The supply tube of an oil distributor has to be joined to the end of its aluminium block. This part makes the joint. Depths are from the block's end face.
- Port in the block: recess 10.5 mm across, 10.7 at its mouth and 2.2 deep, with an 8.5 x 1 O-ring on its floor; then 8.5 mm clearance to 2.8; then M8x1 to 8.5 deep. A 4 mm gallery follows.
- The block is 14 mm thick, and the part must not stand out beyond its sides.
- Tube: 6 mm outside, pushed in to a stop.
- Tube nut: M10x1, 3.8 mm in when finger tight and 0.75 more when tightened, with a 60° cone in its tip.
- Sealing ring between nut and part: 8 mm outside, 5.5 long, 45° cones at both ends.
- Oil at 20 bar; 5 N m when screwed in, and again on the nut against a second spanner.
- 20,000 a year.

Hexagon brass bar, 12 mm across flats, suits this part: it leaves 1 mm outside the M10 thread, and its corners, under 13.9 mm, stay within the 14 mm block. C360 turns freely, in two chuckings.

The parallel thread can't seal, so a spigot of 10.4 x 1.4 mm enters the recess and leaves the O-ring 0.8 mm, a 20% squeeze. The hexagon seats on the block and sets that gap.

The tube needs a pocket that runs 1.4 mm past the hexagon. The spigot gives it 2.15 mm of wall there; the threaded stud would give 0.3. Beyond the pocket the bore narrows to 4 mm, which stops the tube and matches the gallery.

At 5 N m the stud pulls about 5 / (0.2 × 0.008) = 3.1 kN through 23 mm² at the thread root, or about 135 MPa. The tightest section is at the pocket's floor, 1.4 mm from the hexagon: 21 mm² between the 6.1 mm pocket and the plain 8 mm stud, or about 150 MPa. A thread cut right up to the spigot would leave under 7 mm² there, at about 460 MPa, and C360 breaks at about 400. So the thread must stop 2.6 mm from the hexagon.

A 60° cone in the socket meets the ring's 45° end at its thin lip and curls it onto the tube.

The model, in CadQuery:

```python
"""Inlet adapter."""

from math import cos, radians, tan
import cadquery as cq

STUD_D = 8
STUD_L = 7  # M8x1 from the tip to 2.6 from the hexagon, then plain up to the spigot; drawn without its thread
FACE_BORE = 8.5
FACE_CORD = 1
RECESS_D = FACE_BORE + 2 * FACE_CORD
SPIGOT_D, SPIGOT_L = RECESS_D - 0.1, 1.4  # backs the ferrule's seat, down to the floor of the tube pocket


class INLET:  # M10x1
    tube = 6
    thread = 10
    flats = 12
    hex_l = 9
    male_l = STUD_L
    ferrule_l = 5.5
    bore = 4


NUT_PITCH = 1
CROWN, CROWN_IN = 30, 0.1  # chamfer on a hexagon's corners; it starts this far inside the flats
LEAD, MOUTH = 0.7, 0.2  # chamfer at a male thread's start; countersink over a bore or female thread
NUT_IN, SOCKET_TAPPED, SOCKET_DEPTH, TUBE_BEYOND = 3.8, 6, 7.5, 2  # the crimp ends short of the bottoming tap's 2 pitches of lead
SOCKET_CONE = 60
FERRULE_LIP = 0.2
FERRULE_PLAY = 0.1
FERRULE_DEPTH = (NUT_IN + SOCKET_DEPTH) / 2  # its middle, from the socket's mouth


def lip_d(f):
    """Diameter at the ends of a ferrule."""
    return f.tube + FERRULE_PLAY + 2 * FERRULE_LIP


def cone_d(f):
    """Mouth of the cones in nut and adapter, which take the ferrule between them."""
    return lip_d(f) + (f.ferrule_l - SOCKET_DEPTH + NUT_IN) * tan(radians(SOCKET_CONE / 2))


def tube_depth(f):
    """From the socket's mouth to the shoulder that stops the tube."""
    return FERRULE_DEPTH + f.ferrule_l / 2 + TUBE_BEYOND


def crown(flats):
    """Inner radius, outer radius and height of the chamfer on a hexagon's corners."""
    inner, outer = flats / 2 - CROWN_IN, 0.6 * flats
    return inner, outer, (outer - inner) * tan(radians(CROWN))


def hexagon(flats, bottom, top):
    """Hexagon with its corners chamfered at both ends."""
    inner, outer, rise = crown(flats)
    envelope = (
        cq.Workplane("XZ")
        .polyline([(0, bottom), (inner, bottom), (outer, bottom + rise), (outer, top - rise), (inner, top), (0, top)])
        .close()
        .revolve(360, (0, 0, 0), (0, 1, 0))
    )
    return (
        cq.Workplane("XY", origin=(0, 0, bottom))
        .polygon(6, flats / cos(radians(30)))
        .extrude(top - bottom)
        .intersect(envelope)
    )


def adapter(f, *male_end):
    """Hexagon with a tube socket, standing on z = 0; the male end, given by its outline from the tip on, points down."""
    male = (
        cq.Workplane("XZ")
        .polyline([(0, -f.male_l), *male_end, (0, 0)])
        .close()
        .revolve(360, (0, 0, 0), (0, 1, 0))
    )
    return (
        hexagon(f.flats, 0, f.hex_l)
        .union(male)
        # thread, room for the ferrule, passage
        .faces(">Z").workplane().cskHole(f.thread, f.thread + MOUTH, 90, SOCKET_TAPPED)
        .faces(">Z").workplane().hole(f.thread - NUT_PITCH, SOCKET_DEPTH)
        .faces(">Z").workplane().hole(f.bore, f.hex_l + f.male_l)
        # ferrule's seat and tube pocket
        .faces(">Z").workplane(offset=-SOCKET_DEPTH)
        .cskHole(f.tube + FERRULE_PLAY, cone_d(f), SOCKET_CONE, tube_depth(f) - SOCKET_DEPTH)
    )


result = adapter(INLET, (STUD_D / 2 - LEAD, -STUD_L), (STUD_D / 2, LEAD - STUD_L), (STUD_D / 2, -SPIGOT_L), (SPIGOT_D / 2, -SPIGOT_L), (SPIGOT_D / 2, 0))
```
